At each end of a battery's series chain, two parallel cells hand their current to a single lead. Design the conductor that collects it. Datum is the point midway between the two cells, whose centres lie 9.9 mm to either side along y. The cells are 18.4 mm across. At one end of the chain the conductor lies on their plus ends, 1.2 mm above the rims of their cans, which are at minus; an insulating ring on each cell covers its rim. The conductor lies flat on their ends, within a window that reaches 15.5 mm either way in y and 8.8 mm outward in x. On the inward side, a conductor at another voltage begins 14.7 mm from the datum. The lead is soldered on about midway between the cells. It carries 10 A continuously, half from each cell, and 19 A briefly. Welding must not overheat the cells. Some damp is possible. Packs number 20,000 a year with two of these in each, so 40,000.

A plain strip of 14 x 30 mm does the job. It reaches 5 mm past each cell's centre, which gives room for the weld spots, and stays inside the window. On the inward side 14.7 - 7 = 7.7 mm remains to the conductor at the other voltage. On the plus ends the strip crosses the cans' rims, and only the insulating rings guard against a short circuit there, so each ring must be in place and whole before the strip is welded on.

With the lead near the middle, each half carries only 5 A over 9.9 mm. In steel 14 x 0.2 mm that path has about 0.4 milliohm and drops some 2 mV, so a thicker strip would gain nothing.

The material is steel strip bought ready plated with nickel. It spot-welds with a short pulse, and its plated faces don't rust in damp air. The 4 mm corners leave no sharp points near the cells' wrapping. A die blanks it in one stroke, and there is no hole to pierce.

The part in OpenSCAD (millimetres):

```openscad
// End strip.

$fn = 96;

STRIP_T = 0.2;
END_STRIP = [14, 30];
END_STRIP_R = 4;

module rounded_rect(size, radius) {
    offset(r = radius)
        square([size.x - 2 * radius, size.y - 2 * radius], center = true);
}

linear_extrude(height = STRIP_T)
    rounded_rect(END_STRIP, END_STRIP_R);
```
